A wooden rotor is clamped to its motor by six M8 bolts on a 70 circle. Your part goes between the bolt heads and the wood, and also carries the sheet-metal spinner.

Heights start at the hub's outer face. Each bolt runs through a metal bush of 14 outside and 9 bore that ends flush with that face. The bushes must take the clamping force, and the wood between and around them needs a cover to press on. The hub's flat face is about 100 wide there. The bolt heads are round, 13 across and 8 high, and a 6 mm hex bit has to reach into them from above.

The spinner is 1 mm thick and has one 6.6 hole in its middle. Its flat inner face lies at height 24, clear of the heads. The rotor lifts up to 1.1 kN and turns at up to 2,350 rpm in rain, so the part must run true. Make 360 a year.

A round part that must run true is best turned, here from 6061.

The disc is 116 across and 6 thick under the bolt heads. Its flat underside rests on the six bushes, so the bolts clamp metal on metal, and it covers the wood between and around them. Outside radius 44 nothing presses on it, and it tapers to 3 mm at the rim to save weight. The heads reach out to radius 41.5 and so sit wholly on the flat part.

A post 26 across rises from the middle to height 24 and carries the spinner. An M6 thread runs right through it for the single screw. The bolt heads end at 6 + 8 = 14, which is 10 below the spinner. Between post and heads 15.5 mm stay free, enough for the hex bit and its holder. The six bolt holes are 9 mm, drilled in a jig after turning. On 8 mm bolts they alone would let the plate sit up to 0.5 mm off the axis, so a spigot under the disc centres it.

The spigot is a ring 39.96 across, 4 thick and 6 deep. It goes into the hub's 40.2 bore, by which the rotor sits on the motor's pilot. The pilot is 39.96 across too, so a bore that goes on the motor also takes the plate, and it ends 37 below the hub's outer face, well clear of the spigot. Each of the two fits gives 0.12 mm to a side, so the plate sits at most 0.12 + 0.12 = 0.24 mm off the axis. At 2,350 rpm its 177 g then pull sideways with 2.6 N, where 0.5 mm would make it 5.4 N; beside a lift of 1.1 kN that is little, and the plate needs no setting when it is fitted. A groove at the spigot's root keeps the corner that the tool leaves off the edge of the wood. The top is turned first, and a collet then holds the post while underside and spigot are turned, so that both run true to each other.

The part in FreeCAD (millimetres):

```python
"""Hub plate."""

import math
import FreeCAD as App
import Part
from FreeCAD import Vector

FLANGE_CIRCLE = 70
CAP_R = 58
CAP_T = 6
SPINNER_H = 24
SPIGOT_R, SPIGOT_WALL, SPIGOT_L = 19.98, 4, 6  # as wide as the motor's pilot, which sits in the same bore of the hub
CLEAR = {3: 3.4, 4: 4.5, 5: 5.5, 6: 6.6, 8: 9, 10: 11, 12: 13}


def circle_of(radius, count, start=0):
    return [(radius * math.cos(a), radius * math.sin(a)) for a in (math.radians(start + 360 * k / count) for k in range(count))]


def half_section(points):
    """The face that is revolved about z, from (radius, z)."""
    corners = [Vector(r, 0, z) for r, z in points]
    return Part.Face(Part.makePolygon([*corners, corners[0]]))


def holes(d, places, depth):
    """Plain holes, each from its place down along z."""
    return [Part.makeCylinder(d / 2, depth, Vector(x, y, z - depth)) for x, y, z in places]


FLANGE_SCREWS = circle_of(FLANGE_CIRCLE / 2, 6)
SPIGOT = [(SPIGOT_R - SPIGOT_WALL, 0), (SPIGOT_R - SPIGOT_WALL, -SPIGOT_L), (SPIGOT_R - 1, -SPIGOT_L), (SPIGOT_R, 1 - SPIGOT_L),
          (SPIGOT_R, -1.5), (SPIGOT_R - 0.5, -1), (SPIGOT_R - 0.5, 0)]  # centres the plate; the groove at its root clears the wood's edge
CAP = [(0, 0), *SPIGOT, (CAP_R, 0), (CAP_R, 3), (CAP_R - 14, CAP_T), (13, CAP_T), (13, SPINNER_H - 1), (12, SPINNER_H), (0, SPINNER_H)]


def make_hub_plate():
    cap = half_section(CAP).revolve(Vector(0, 0, 0), Vector(0, 0, 1), 360)
    # the circle at the spinner's root starts and ends at one vertex
    root = Vector(13, 0, CAP_T)
    cap = cap.makeFillet(2, [e for e in cap.Edges if all(v.Point.isEqual(root, 1e-5) for v in e.Vertexes)])
    cap = cap.cut(holes(CLEAR[8], [(x, y, CAP_T) for x, y in FLANGE_SCREWS], CAP_T))
    return cap.cut(holes(6, [(0, 0, SPINNER_H)], SPINNER_H))


result = make_hub_plate()
Part.show(result)
```
